- Closes a small toy gearbox and supports the free ends of its shafts.
- Datum: axle centre on the joint face with the base; y, z in the face, v outward. Millimetres.
- Axle: 2 across at (0, 0), turns at 88 rpm and passes right through.
- Steel pins 1.5 across, fixed in the base, tips at v 8.2: third (-7.95, 5.99), second (-16.36, 2.93), crown (-16.36, 11.88). At stall they carry about 16, 5 and 2 N.
- Pin spacing in base and lid may differ by 0.11 either way.
- Gear hubs end at v 5.7.
- Motor: axis along z at y -16.36, front face z 25.4, 25 long, 20.1 across, 15.1 over flats facing v; bosses 6.1 front, 10 rear.
- Screws 2.2 enter from outside at (-5.5, 19.5) and (-27.3, -1.5). They bite in posts of the base, 4.4 across, whose tips stand in the lid up to v 1.5.
- Outer housing has 2.7 sockets at (-20, -2) and (-16.5, 33).
- A wheel turns from v 9.4 outward.
- 200,000 a year.

Three pins that all fit closely would bind: with 0.03 of room each, two holes can take up only 0.03 of spacing error, against the 0.11 expected. So each pin gets the fit its load needs. The third, with 16 N, locates the lid in a 1.53 hole. The second clocks it in a slot of 1.53 by 1.75 that points at the third. The crown's pin floats in 1.75. From the third pin to either other there is now 0.14 of room. Funnels of 0.45 find all three tips at once.

I mould the lid in acetal because the axle runs directly in its 2.12 bore and the gear hubs rub on its bosses, which end at v 5.85 and leave 0.15.

The wall is 1.35 and the outside lies at v 9, 0.4 from the wheel. Its inner face sits 0.1 off the motor's flat, and a half-round seat holds the front boss, a shallower saddle the rear one. Two 2.5 pegs outside locate the gearbox in its housing.

The model, in CadQuery:

```python
"""Gearcase lid.

The brief's v is x here, from the joint face outward. The axle, the brief's datum, stands at y 13, z 12.
"""

import math
import cadquery as cq

DRAFT = math.tan(math.radians(2))
PIN_DRAFT = math.tan(math.radians(0.7))
RIB = 1.2
OVERRUN = 2  # a body runs this far past its parting before it is trimmed
CLEAR_D = 2.5
POST_D, WELL_D, WELL_BOSS_D = 4.4, 4.6, 7
SPIGOT, WELL_FLOOR = 1.5, 1.5
PEG_D = 2.5
MODULE = 0.5
CLOSER = 0.05
STAGES = [(9, 27), (9, 27), (10, 30)]
WHEEL_D = 24
AXLE = (13, WHEEL_D / 2)
GEAR_WAYS = (143, 200, 90)  # degrees from each shaft to the one before it
SHAFTS = [AXLE]  # crown, second, third, axle
for (pinion, wheel), way in zip(reversed(STAGES), GEAR_WAYS):
    reach, angle = MODULE * (pinion + wheel) / 2 - CLOSER, math.radians(way)
    SHAFTS = [(SHAFTS[0][0] + reach * math.cos(angle), SHAFTS[0][1] + reach * math.sin(angle)), *SHAFTS]
GEAR_TO = 5.7
END_PLAY = 0.15
GEAR_PIN_D = 1.5
GEAR_PIN_L = 16
GEAR_PIN_FROM = -7.8
AXLE_D = 2
LID_FIT, LID_FLOAT, LID_FUNNEL = 0.03, 0.25, 0.45  # a gear pin's room in the lid where it locates, and where it floats
MOTOR_D = 20.1
MOTOR_FLATS = 15.1
MOTOR_L = 25
MOTOR_BOSS_D = 6.1
MOTOR_REAR_D = 10
MOTOR_Y = SHAFTS[0][0]
MOTOR_Z = SHAFTS[0][1] + 13.5
CASE = [(-18.5, 6), (2, 6), (8, 2.3), (18, 2.3), (22.7, 8), (22.7, 16), (13, 27), (12, 35), (8.2, 38), (8.2, 50), (2.7, 52.5), (2.7, 64), (-9.4, 64), (-9.4, 52.5), (-15, 50), (-15, 36), (-13, 30), (-13, 18), (-18.5, 15)]
CASE_HALF = 9
CASE_WALL = 1.35
CASE_SCREWS, CASE_PEGS = [(7.5, 31.5), (-14.3, 10.5)], [(-7, 10), (-3.5, 45)]


def eased(points, ease=0.0):
    """A closed wire through corner points, each corner rounded over the length ease."""
    if not ease:
        return cq.Wire.makePolygon(points, close=True)
    corners = []
    for k, point in enumerate(points):
        ways = [other - point for other in (points[k - 1], points[(k + 1) % len(points)])]
        corners.append([point + way.normalized() * min(ease, 0.45 * way.Length) for way in ways])
    edges = []
    for k, (before, after) in enumerate(corners):
        edges.append(cq.Edge.makeBezier([before, points[k], after]))
        edges.append(cq.Edge.makeLine(after, corners[(k + 1) % len(points)][0]))
    return cq.Wire.assembleEdges(edges)


def inset(outline, by):
    """A counterclockwise outline with every side moved inward."""
    up = cq.Vector(0, 0, 1)
    points, moved = [cq.Vector(u, z, 0) for u, z in outline], []
    for k, point in enumerate(points):
        a, b = (up.cross(side).normalized() for side in (point - points[k - 1], points[(k + 1) % len(points)] - point))
        corner = point + (a + b) * (by / (1 + a.dot(b)))
        moved.append((corner.x, corner.y))
    return moved


def oblong(u0, u1, z0, z1):
    return [(u0, z0), (u1, z0), (u1, z1), (u0, z1)]


def prism(outline, v0, v1, draft=PIN_DRAFT, wall=0.0, ease=0.0):
    """An outline drawn from v0 to v1; it narrows on the way by its draft."""
    steps = [(v0, wall), (v1, wall + abs(v1 - v0) * draft)]
    wires = [eased([cq.Vector(v, u, z) for u, z in inset(outline, by)], ease) for v, by in steps]
    return cq.Workplane(obj=cq.Solid.makeLoft(wires, True))


def turned(profile, at):
    """A profile of (radius, height) revolved about an axis along x."""
    return cq.Workplane("ZX", origin=(0, *at)).polyline(profile).close().revolve(360, (0, 0), (0, 1))


def funnelled(at, d, mouth, end, funnel):
    """A hole along x with a lead-in at its mouth."""
    return turned([(0, mouth - 0.1), (d / 2 + funnel + 0.1, mouth - 0.1), (d / 2, mouth + funnel), (d / 2, end), (0, end)], at)


def funnelled_slot(at, toward, wide, long, mouth, end, funnel):
    """A slot along x that points toward another place, with a lead-in at its mouth."""
    along = (0, toward[0] - at[0], toward[1] - at[1])
    flare = 2 * (funnel + 0.1)
    return (
        cq.Workplane(cq.Plane(origin=(mouth - 0.1, *at), xDir=along, normal=(1, 0, 0)))
        .slot2D(long + flare, wide + flare)
        .workplane(offset=funnel + 0.1)
        .slot2D(long, wide)
        .workplane(offset=end - mouth - funnel)
        .slot2D(long, wide)
        .loft(ruled=True)
    )


def well_boss(at):
    """The boss round a screw's well, with the socket that takes a post."""
    r = POST_D / 2 + 0.1
    return turned([(0, SPIGOT), (r, SPIGOT), (r, 0.3), (r + 0.2, 0), (WELL_BOSS_D / 2, 0), (WELL_BOSS_D / 2 + 45 * PIN_DRAFT, 45), (0, 45)], at)


def well(at):
    seat = SPIGOT + WELL_FLOOR
    return turned([(0, 0), (CLEAR_D / 2, 0), (CLEAR_D / 2, seat), (WELL_D / 2, seat), (WELL_D / 2 + 45 * PIN_DRAFT, seat + 45), (0, seat + 45)], at)


face = END_PLAY + GEAR_TO

# ribs and bosses, which end at the wall
bosses = [well_boss(at) for at in CASE_SCREWS]
bosses += [turned([(0, face), (2.2, face), (2.2 + (12 - face) * DRAFT, 12), (0, 12)], at) for at in SHAFTS]
bosses.append(prism(oblong(-16, 10, MOTOR_Z - RIB, MOTOR_Z - 0.1), 0, 10, -PIN_DRAFT))

# the room inside, and all that lies on the other half's side of the parting
room = prism(CASE, -OVERRUN, CASE_HALF - CASE_WALL, wall=CASE_WALL)
room = room.union(cq.Workplane("YZ", origin=(0, 0, 30)).rect(100, 100).extrude(-5 * OVERRUN))
for boss in bosses:
    room = room.cut(boss)

half = prism(CASE, -OVERRUN, CASE_HALF, ease=1.5).cut(room)

pegs = cq.Workplane("YZ", origin=(CASE_HALF - 0.5, 0, 0)).pushPoints(CASE_PEGS).circle(PEG_D / 2).extrude(3)
half = half.union(pegs)

# The lid cradles the motor by its flats and bosses.
motor = cq.Workplane("XY", origin=(0, MOTOR_Y, MOTOR_Z))
top = MOTOR_Z + MOTOR_L
can = motor.circle(MOTOR_D / 2 + 0.1).extrude(MOTOR_L + 0.1).intersect(
    motor.workplane(offset=-1).rect(MOTOR_FLATS + 0.2, 30).extrude(99)
)
half = half.cut(can)
half = half.cut(motor.workplane(offset=-3).circle(MOTOR_BOSS_D / 2 + 0.05).extrude(4))
# a saddle for the end cap, clear of the terminals
half = half.cut(motor.workplane(offset=MOTOR_L - 1).circle(MOTOR_REAR_D / 2 + 0.05).extrude(5))
half = half.cut(prism(oblong(MOTOR_Y - 8, MOTOR_Y + 8, top - 1, top + 4), -3, MOTOR_REAR_D / 4))

# The third gear's pin locates the lid, the second's clocks it in a slot, and the crown's has room all round.
crown, second, third = SHAFTS[:3]
close, roomy, floor = GEAR_PIN_D + LID_FIT, GEAR_PIN_D + LID_FLOAT, GEAR_PIN_FROM + GEAR_PIN_L + 0.05
half = half.cut(funnelled(crown, roomy, face, floor, LID_FUNNEL))
half = half.cut(funnelled(third, close, face, floor, LID_FUNNEL))
half = half.cut(funnelled_slot(second, third, close, roomy, face, floor, LID_FUNNEL))

# holes through wall and bosses
half = half.cut(cq.Workplane("YZ", origin=(0, *AXLE)).circle((AXLE_D + 0.12) / 2).extrude(12))
for at in CASE_SCREWS:
    half = half.cut(well(at))

result = half
```
